Twelve times a year we build a plasma etch station whose wafer platen is live with RF: 13.56 MHz, up to 600 W. Below it lies an earthed base. Your part separates the two and carries the platen.

With the centre as datum, the neighbours are these:

- Platen above: aluminium, 366 x 234 mm, corner radius 15 mm, with a flat underside.
- Base below: aluminium, with a flat-bottomed recess of 370 x 238 mm whose rim surrounds platen and insulator.
- Four M6 ceramic screws pass from the platen into the base at x ±150, y ±85 mm.
- A water and RF stem in a 14 mm sleeve passes through the middle. The space round it is at room pressure.
- Platen and base each hold an O-ring, 18 mm in mean diameter with a 1.5 mm cord, which seals against your part.

Everything outside these rings is in vacuum at 1e-7 mbar, close to argon plasma, at up to 200 °C. The lift beneath pushes with 1.2 kN at most. One per station.

Vacuum, plasma, 200 °C and RF together point to alumina: it does not outgas, and it stays stiff under the clamping screws. The shape is a plain plate that can be pressed and fired, with only its two faces ground. They need it, because an O-ring seals on each.

The outline repeats the platen's 366 x 234 mm, so the platen is supported to its edges and 2 mm remains to the earthed rim.

Platen and base form a capacitor, and a thinner plate would leak more RF current to earth. At 15 mm the capacitance is 9.8 x 8.85e-12 x 0.366 x 0.234 / 0.015 = 0.5 nF.

The screw holes are 10.5 mm wide. That leaves 2.25 mm round an M6 screw. The screws stand 172 mm from the centre, and from 20 to 200 °C the aluminium base carries them outward by (23.6 - 7)e-6 x 180 x 172 = 0.5 mm more than the alumina grows. So a hole may lie 1.7 mm out of place after firing and need no grinding. The central hole is 14.2 mm. It passes the sleeve and leaves 1.15 mm to the inside of the sealing rings.

The model, in CadQuery:

```python
"""Platen insulator."""

import cadquery as cq

SHAFT_BORE = 14.2
PLATEN = (366, 234)
PLATEN_LAYERS = (20, 15, 20)
PLATEN_HOLES = (300, 170)

thick = PLATEN_LAYERS[1]

result = (
    cq.Workplane("XY")
    .rect(*PLATEN)
    .extrude(thick)
    .edges("|Z")
    .fillet(15)
    .cut(cq.Workplane("XY").rarray(*PLATEN_HOLES, 2, 2).circle(10.5 / 2).extrude(thick))
    .cut(cq.Workplane("XY").circle(SHAFT_BORE / 2).extrude(thick))
)
```
